Shop air at up to 0.9 MPa reaches a slewing machine from above, through a rotary air swivel on its turning axis. A small fitting at the top of a bent 16 mm steel rod must hold that swivel and pass the air down. The swivel's G3/8 stem screws in from above by 12 mm, and a G3/8 hose elbow screws in from below by 8 mm. The rod's end meets the fitting from the side, at mid-height. It bears the hose's weight and an occasional tug; 300 are needed a year.

One G3/8 thread, cut right through, serves the swivel, the elbow and the air between them. There is no separate passage to drill and no step to seal.

The height follows from the rod. Its end sits at mid-height and covers 16 mm. In a boss 46 mm high that is 15 to 31 mm from the bottom, while the fittings use only the lowest 8 mm and the top 12 mm. The weld round the rod, a fillet of 5 mm throat, has legs of 7 mm and so reaches from 8 to 38 mm. It ends where the elbow's thread begins, but lies over the lowest 4 mm of the swivel's. Its heat and shrinkage can tighten both, so a G3/8 tap must be run right through again after welding, before the fittings go in.

Turned from 28 mm S235 bar, the boss keeps 5.7 mm of wall outside the thread. That is ample for 0.9 MPa and gives the weld enough metal. S235 welds readily to the rod. The ends are faced square for the fittings' sealing and have only a 0.3 mm chamfer.

CAD program (FreeCAD, mm):

```python
"""Mast boss."""

import FreeCAD as App
import Part
from FreeCAD import Vector

G38 = 16.66
mast_boss_d, mast_boss_h = 28, 46
edge = 0.3

boss = Part.makeCylinder(mast_boss_d / 2, mast_boss_h)
boss = boss.makeChamfer(edge, [e for e in boss.Edges if isinstance(e.Curve, Part.Circle)])

mast_boss_hole = Part.makeCylinder(G38 / 2, mast_boss_h + 2, Vector(0, 0, -1))

result = boss.cut(mast_boss_hole)
Part.show(result)
```
